Seen from the head's centre, this part closes the rear half of a robot's ball-shaped head, 106 mm in radius, which turns inside a collar socket of 108 mm radius. The collar is fitted before the head, and behind it the socket's rim rises to 67 mm below the centre. It meets the 2.5 mm thick face shell in the upright plane through the centre, where the face has four rebates in the inner half of its wall, 6 mm wide and 2.8 mm deep, at 42 and 138 degrees from the top on each side. Snap-in caps close the ball beyond 75 mm to each side and above 83 mm, each with a bead that needs a ledge to catch on. The top cap, the robot's hair, holds a camera; a key 3 mm wide on the left of its lip keeps it looking forward, and needs a notch at the seam, half in each shell. A 32 mm spindle enters from below, and a steel frame offers two M4 nuts facing backward, 46 mm behind the centre, 21 mm aside and 20 mm down. Pushes reach 40 N; 2,000 a year, indoors.

Half a ball is an easy shape to mould: it drafts itself when drawn backward. I make it in white ABS, 2.5 mm thick to match the face, with the same 106 mm radius. That leaves 2 mm to the collar all round.

Two wells run in from the back to 3 mm floors that bear on the steel frame, so a push at their height goes straight into the frame. One higher up tips the shell until it closes the 0.15 mm seam and leans on the face: 40 N at 60 mm above the centre, 80 mm above the wells, puts up to 40 x 80 / 99 = 32 N on the upper seam, 99 mm above them. That is under 1 MPa on its two arcs, which ABS bears easily. The openings leave only four short arcs of rim against the face, two of 12 mm and two of 17 mm, and two screws alone would let them wander. Four tongues, 2.5 mm long and 0.15 mm clear of the face's wall, therefore slide into the rebates and hold both skins level.

The openings for the side and top caps are cut square to the wall, so each seam has an even gap. Behind each runs a ledge 1.3 mm deep for the cap's bead. On the left, at the seam, the top ledge is notched for the cap's key, with 0.2 mm of play. The bottom is open below 86 mm, well clear of the spindle.

The collar's rear rim stands 19 mm above that lower edge, so the shell can't come straight from behind. It is let down inside the rim, behind the face, and slides only the last 2.4 mm forward, into the rebates. The collar leaves 2.6 mm for that, so the tongues can't be made longer.

CAD program (CadQuery, mm):

```python
"""Rear head shell."""

import math
import cadquery as cq

WALL = 3
THIN_WALL = 2.5
SEAM = 0.3
LIP_H = 2.5
LIP_PLAY = 0.15
CLEAR = {2.9: 3.4, 3: 3.4, 4: 4.5, 4.2: 4.8, 4.8: 5.5, 5: 5.5, 6: 6.6, 8: 9}
WELL_D, WELL_FLOOR = 9.5, 3  # the recess for a shell's screw
HEAD_R = 106
HEAD_FLOOR = -86
EAR_Y = 75
HAIR_Z = 83
HEAD_TABS, HEAD_TAB_W = (42, 138, 222, 318), 6  # where the head's halves lap, in degrees from the top
HEAD_FRAME_REAR = -46
LEDGE, BEAD, HAIR_KEY = 1.3, 1.1, 3  # the caps' snaps
SKULL_SCREWS = [(21, -20), (-21, -20)]


def tan(degrees):
    return math.tan(math.radians(degrees))


def well(y, z, length, w, d=WELL_D):
    """A screw's recess, grown by w, whose floor bears on the frame; it opens astern."""
    r = (d + 1.4 * w) / 2
    x = HEAD_FRAME_REAR - (WELL_FLOOR - w * WELL_FLOOR / WALL)
    return cq.Workplane(obj=cq.Solid.makeCone(r, r + length * tan(0.7), length, cq.Vector(x, y, z), cq.Vector(-1, 0, 0)))


def turned(*points):
    """The body of revolution about Z through these (radius, z)."""
    return cq.Workplane("XZ").polyline(points).close().revolve(360, (0, 0, 0), (0, 1, 0))


def tipped(body, angle):
    """The body, turned about X."""
    return body.rotate((0, 0, 0), (1, 0, 0), angle)


def sector(plane, radii, half_angle, turn=0):
    """Part of a ring about the plane's origin."""
    def at(r, angle):
        return r * math.cos(math.radians(angle)), r * math.sin(math.radians(angle))

    inner, outer = radii
    start, end = turn - half_angle, turn + half_angle
    return (
        plane.moveTo(*at(inner, start))
        .lineTo(*at(outer, start))
        .threePointArc(at(outer, turn), at(outer, end))
        .lineTo(*at(inner, end))
        .threePointArc(at(inner, turn), at(inner, start))
        .close()
    )


def funnel(z):
    """The cone from the head's centre that meets the ball at z; its seam stands square to the wall."""
    r = math.sqrt(HEAD_R ** 2 - z ** 2)
    return turned((0, z / 2), (r / 2, z / 2), (1.5 * r, 1.5 * z), (0, 1.5 * z))


CAP_SEATS = [(EAR_Y, -90), (EAR_Y, 90), (HAIR_Z, 0)]  # distance from the centre, turn about X from the top


def lip_edge(z):
    """Radius and height of the ledge inside the opening whose seam lies at z."""
    share = 1 - THIN_WALL / HEAD_R
    return share * math.sqrt(HEAD_R ** 2 - z ** 2) - 0.2, share * z - LEDGE


def head_ledge(seat):
    """A square ledge round a cap's opening."""
    r, z = lip_edge(seat)
    return turned((r, z), (r + 2 * LEDGE, z), (r, z + 2 * LEDGE))


def hair_key(play=0):
    """On the left of the hair's lip; it sits in a notch at the head's seam and keeps the camera looking forward."""
    r, z = lip_edge(HAIR_Z)
    return (
        cq.Workplane("XY")
        .box(HAIR_KEY + 2 * play, 2 * (BEAD + 0.15 + play), 3 + 12 * play, centered=(True, True, False))
        .translate((0, r - 0.2, z - 0.4 - 6 * play))
    )


def skull_form(w):
    form = cq.Workplane("XZ").sphere(HEAD_R - w)
    for y, z in SKULL_SCREWS:
        form = form.cut(well(y, z, 70, w * WALL / THIN_WALL))
    return form


seam = cq.Workplane("YZ", origin=(-SEAM / 2, 0, 0))
front = seam.rect(400, 400).extrude(200)
shell = skull_form(0).cut(skull_form(THIN_WALL)).cut(front)

for seat, angle in CAP_SEATS:
    shell = shell.union(tipped(head_ledge(seat), angle).cut(front))

# What the ear caps, the hair and the collar take from the ball
for seat, angle in (*CAP_SEATS, (-HEAD_FLOOR, 180)):
    shell = shell.cut(tipped(funnel(seat), angle))

# The inner half of the wall, drawn out past the seam on the four short arcs where the head's halves meet
lap_w = THIN_WALL / 2 + LIP_PLAY
lap_radii = (math.sqrt((HEAD_R - THIN_WALL) ** 2 - (SEAM / 2) ** 2), HEAD_R - lap_w)
lap_angle = math.degrees((HEAD_TAB_W / 2 + THIN_WALL / 2 - lap_w) / HEAD_R)
for angle in HEAD_TABS:
    plane = cq.Workplane("YZ", origin=(-SEAM / 2, 0, 0))
    shell = shell.union(sector(plane, lap_radii, lap_angle, 90 + angle).extrude(LIP_H))

shell = shell.cut(hair_key(0.2))
screw_holes = (
    cq.Workplane("YZ", origin=(HEAD_FRAME_REAR + 1, 0, 0))
    .pushPoints(SKULL_SCREWS)
    .circle(CLEAR[4] / 2)
    .extrude(-5)
)
result = shell.cut(screw_holes)
```
